A 230 g battery is strapped on top of a quadcopter's flat deck and must not slide or rub on the screws. Design what goes between.

Seen from the craft's middle, x left and y to the tail, the deck is at least 28 mm wide from y −39 to 63.8, and at least 33.2 mm between y −30 and 30. Screw heads stand 1.65 mm above it, 5.7 mm across, at (±13, −32), (±13, 26.7) and (±10.8, 66.5). They must stay reachable with the pad in place.

The strap passes through two deck windows, between x 3.1 and 10 on each side and y −9.6 to 13.4. Three lightening windows lie on the centre line, at y −30.8 to −14.4, 15.2 to 28.3 and 39.8 to 57.7. Four 2.1 mm holes for a video transmitter, at (±10, 36.5) and (±10, 56.5), must stay open, and so must a slot for an action camera's strap, which begins at y −37.6 and lies toward the nose.

The battery presses with up to 25 N. It has to stay on the deck when the battery is off. 2,000 a year.

Grip calls for rubber. EPDM strip comes with adhesive on its back, so the pad stays on the deck without fasteners. A flat shape with many openings, 2,000 times a year, suits a steel-rule die: one stroke cuts outline and windows.

The thickness follows from the screw heads. They stand 1.65 mm high, so a 2 mm pad keeps the battery 0.35 mm above them. At 25 N over its whole face the rubber hardly yields.

The pad is about 100 mm long and 33 mm wide. It tapers at both ends, which leaves the front and tail screws free. Beside the middle pair it is notched, 0.45 mm clear of the heads, so a key reaches every screw with the pad stuck down. The notches and the tail's taper also leave the four transmitter holes open, and the front end stops 1.4 mm short of the camera strap's slot. Its windows repeat those of the deck: the strap passes through two, and the others save weight.

The part in OpenSCAD (millimetres):

```openscad
// Battery pad.

$fn = 96;

PAD_T = 2;
DECK_WINDOWS = [
    [[0, 60, 2.7], [6.8, 49.4, 3], [6.8, 44.4, 3], [0, 39.1, 2.5]],
    [[0, 30.8, 2.5], [6.6, 19.5, 2], [0, 14.7, 2]],
    [[0, -13.9, 2], [8.1, -19.8, 2], [0, -33.4, 2.7]],
];
STRAP_WINDOW = [[10, 16.3, 1.1], [3.1, 4.8, 4], [3.1, -7.3, 3], [10, -10.3, 1.3]];
PAD_HALF = [
    [0, 67, 5], [13, 50, 2], [13, 46, 1.5], [6.4, 36, 1.5], [9.7, 30.6, 2],
    [9.7, 23.4, 3.3], [13.5, 23.4, 1], [16.6, 20, 2], [16.6, -14.8, 2], [0, -39.3, 4],
];

// The arc that rounds corner p, on the way from a to b.
function rounded(a, p, b, radius) =
    let (
        d = (p - a) / norm(p - a),
        e = b - p,
        turn = atan2(cross(d, e), d * e),
        side = sign(turn),
        center = p - d * radius * tan(abs(turn) / 2) + side * radius * [-d.y, d.x],
        start = atan2(d.y, d.x) - 90 * side,
        steps = max(2, ceil($fn * abs(turn) / 360))
    )
    [for (i = [0 : steps])
        let (angle = start + turn * i / steps)
        center + radius * [cos(angle), sin(angle)]];

// A face through corners [x, y, radius].
module outline(corners) {
    n = len(corners);
    xy = [for (c = corners) [c.x, c.y]];
    polygon([for (i = [0 : n - 1])
        each rounded(xy[(i + n - 1) % n], xy[i], xy[(i + 1) % n], corners[i].z)]);
}

function flipped(corners) =
    [for (i = [len(corners) - 1 : -1 : 0])
        [-corners[i].x, corners[i].y, corners[i].z]];

// The corners of a half outline and of its mirror image.
function whole(half) = concat(half, flipped([for (c = half) if (c.x != 0) c]));

module symmetric(half) {
    outline(whole(half));
}

module deck_windows() {
    for (half = DECK_WINDOWS)
        symmetric(half);
    outline(STRAP_WINDOW);
    outline(flipped(STRAP_WINDOW));
}

linear_extrude(height = PAD_T)
    difference() {
        symmetric(PAD_HALF);
        deck_windows();
    }
```
